A child opens this cover to change the battery of a foam toy seaplane. Distances run aft from its front tip, on the flat foam face that it lies on.
- Hatch to close: 9.6 mm wide at 3.8, 16.4 at 17, 21 from 36 to its end at 94.
- In the foam nose, a slot 9.2 mm wide starts at 2.8 and slants 45° down and forward for 7.7.
- A turn button stands at 107. Its toe, 1.5 mm wide, reaches forward to 101 and passes 0.7 mm above the face.
- The battery, 8 mm wide, stands up to 2 mm above the face from 7 aft. Its leads and a pull tab stand up to 6 mm above it between 30 and 50.
- Fingers lift it at 100, on both sides.
- It keeps out spray, but need not stand immersion. No loose hinge or pin.
- 50,000 a year, in a glossy colour.

One injection-moulded shell of polypropylene, 0.7 mm thick, does the work of lid, seal and hinge. PP flexes without cracking when a child forces it.

A dome 8 mm high clears the tab and the leads. Round it runs a flat rim, up to 29 mm wide, that covers the foam's edge. The rim's tail ends at 104.7, so the button's toe overlaps it by 3.7 mm and no hole is needed.

Below the rim a skirt 2.4 mm deep plugs the hatch like a cork. It is 0.15 mm oversize on each side, which the foam and the thin skirt take up between them, and it narrows at its lower edge to find its way in. In front a tongue, 9 mm wide and 7 long, slants 45° into the nose. The cover tilts up at the tail and is then drawn out along that slant. The mould needs one side core for the tongue.

Thick spots would show as sink marks in the gloss. The skirt runs up inside the dome, and a skirt as thick as the shell would with its draft meet it 0.8 mm thick, more than the shell's own 0.7. So it is 0.4 mm thick where it meets the dome, 57% of the shell and within the usual 60% for a rib. It thins to 0.32 at the rim and 0.18 at its lower edge, where the mould is vented so that it fills; thinned at its root alone, it could not be drawn from the mould.

A dome that tapered away at both ends would be solid ahead of 4.3 and behind 83, up to 3.2 and 1.9 mm high. This one starts at 3.6 and ends at 83.7, so that its end walls are 0.7 mm too; they lean inward a little, for draft. The tongue stays 0.9 mm thick, to hold the nose down, and can leave a slight sink above its root, in the corner at the dome's foot.

CAD program (CadQuery, mm):

```python
"""Canopy."""

import math
import cadquery as cq

SEAM_Y = 128
SILL_Y = 34
SILL_SLOPE = 3
BAY_W = 21
HATCH = [(4.8, 3.8), (6, 8), (8.2, 17), (9.8, 27), (BAY_W / 2, 36)]  # half width, and y behind the canopy's tip
WALL = 0.7
DOME_ROWS = [  # y, half width, height
    (0.4, 1.2, 1), (2, 4, 2.2), (8, 8, 4.6), (18, 11.4, 6.6), (32, 13.6, 7.9), (45, 14, 8),
    (60, 13, 6.5), (74, 10.5, 3.8), (83, 6.5, 1.9), (86, 2, 1)]
RIM = [(0, 0), (4.6, 2), (8.6, 8), (12, 18), (14.2, 32), (14.6, 45), (14, 62), (13, 80), (12.2, 94), (9.5, 102.3), (0, 104.7)]
SKIRT_H, SKIRT_T, SKIRT_SQUEEZE = 2.4, 0.28, 0.15  # a skirt plugs the hatch like a cork, and the tongue closes it in front; with draft it is 0.4 thick at the dome, against sinks
TONGUE_Y = 2.8
TONGUE_W = 9
TONGUE_L = 7
TONGUE_T = 0.9
TONGUE_SLANT = 45
LATCH_Y = 107
TONGUE_REACH, TONGUE_DROP = (TONGUE_L * f(math.radians(TONGUE_SLANT)) for f in (math.cos, math.sin))
TONGUE_ROOT = TONGUE_Y + TONGUE_T * TONGUE_L / TONGUE_DROP
HATCH_END = (SEAM_Y - SILL_Y) / math.cos(math.radians(SILL_SLOPE))


def faired(rows, count):
    """So many rows on smooth curves that pass through the given ones and never overshoot them."""
    steps = [math.hypot(b[0] - a[0], max(abs(v - u) for u, v in zip(a[1:], b[1:]))) ** 0.6 for a, b in zip(rows, rows[1:])]
    rates = [[(v - u) / h for u, v in zip(a, b)] for a, b, h in zip(rows, rows[1:], steps)]
    inner = [[2 * p * q / (p + q) if p * q > 0 else 0 for p, q in zip(a, b)] for a, b in zip(rates, rates[1:])]
    slopes, out = [rates[0], *inner, rates[-1]], []
    for i in range(count):
        s, k = i * sum(steps) / (count - 1), 0
        while k < len(steps) - 1 and s > steps[k]:
            s, k = s - steps[k], k + 1
        t, h = s / steps[k], steps[k]
        out.append([(1 + 2 * t) * (1 - t) ** 2 * a + t * (1 - t) ** 2 * h * p + t * t * (3 - 2 * t) * b + t * t * (t - 1) * h * q
                    for a, b, p, q in zip(rows[k], rows[k + 1], slopes[k], slopes[k + 1])])
    return out


def loft(wires, ruled=False):
    return cq.Workplane(obj=cq.Solid.makeLoft(wires, ruled))


def dome_section(y, half, high, foot):
    return (
        cq.Workplane("XZ", origin=(0, y, 0))
        .moveTo(0, foot)
        .lineTo(half, foot)
        .bezier([(0.95 * half, 0.6 * high), (0.5 * half, high), (0, high)], includeCurrent=True)
        .bezier([(-0.5 * half, high), (-0.95 * half, 0.6 * high), (-half, foot)], includeCurrent=True)
        .close()
        .val()
    )


def hatch_plan(end, more=0, z=0):
    """The hatch as far back as end, at a height above the sill, grown by more at its sides and back."""
    (narrow, front), *rest = HATCH
    half = [(narrow + more, front + min(more, 0)), *((x + more, y) for x, y in rest), (BAY_W / 2 + more, end + more)]
    return cq.Wire.makePolygon([cq.Vector(x, y, z) for x, y in half + [(-x, y) for x, y in reversed(half)]], close=True)


def canopy_rim():
    side = cq.Edge.makeSpline([cq.Vector(*p) for p in RIM], tangents=[cq.Vector(1.2, 0), cq.Vector(-1, 0)], scale=False)
    face = cq.Face.makeFromWires(cq.Wire.assembleEdges([side, side.mirror("YZ")])).clean()
    return cq.Workplane(obj=cq.Solid.extrudeLinear(face, cq.Vector(0, 0, WALL)))


def canopy_dome():
    """The dome, cut off so that its ends are walls and not solid; they lean inward for draft."""
    dome = loft([dome_section(*row, WALL / 2) for row in faired(DOME_ROWS, 20)])
    for y, inward in ((TONGUE_ROOT + 0.2 - WALL, 1), (DOME_ROWS[-2][0] + WALL, -1)):
        end = cq.Plane(origin=(0, y, WALL), xDir=(1, 0, 0), normal=(0, inward, -0.02))
        dome = dome.intersect(cq.Workplane(end).rect(100, 100).extrude(200))
    return dome


def canopy_hollow():
    rows = [(y, half - 1.3 * WALL, high - 1.05 * WALL) for y, half, high in [(TONGUE_ROOT + 0.2, 5.9, 3.2), *DOME_ROWS[2:-1]]]
    return loft([dome_section(*row, -WALL / 2) for row in faired(rows, 18)])


def canopy_skirt():
    """A thin wall from inside the dome down into the hatch; it narrows toward its edge, for draft and as a lead-in."""
    end, top = HATCH_END - SKIRT_SQUEEZE / 2, max(row[2] for row in DOME_ROWS)
    above = (
        cq.Workplane(origin=(0, 0, WALL / 2 - 2 * SKIRT_H))
        .box(2 * BAY_W, 2 * LATCH_Y, 2 * SKIRT_H, centered=(True, True, False))
        .union(loft([dome_section(y, half - 0.6 * WALL, high - WALL / 2, 0) for y, half, high in faired(DOME_ROWS[1:-1], 16)]))
    )
    levels = [(0.05, -SKIRT_H), (SKIRT_SQUEEZE, 0.6 - SKIRT_H), (SKIRT_SQUEEZE + 0.1, top)]
    return (
        loft([hatch_plan(end, *level) for level in levels], ruled=True)
        .cut(loft([hatch_plan(end, SKIRT_SQUEEZE - SKIRT_T, -SKIRT_H), hatch_plan(end, SKIRT_SQUEEZE - SKIRT_T - 0.1, top)]))
        .intersect(above)
    )


# front tongue
tongue = (
    cq.Workplane("YZ")
    .polyline([(TONGUE_Y, 0), (TONGUE_Y - TONGUE_REACH, -TONGUE_DROP), (TONGUE_ROOT - TONGUE_REACH, -TONGUE_DROP), (TONGUE_ROOT, 0)])
    .close()
    .extrude(TONGUE_W / 2, both=True)
)

result = canopy_rim().union(canopy_dome()).cut(canopy_hollow()).union(canopy_skirt()).union(tongue)
```
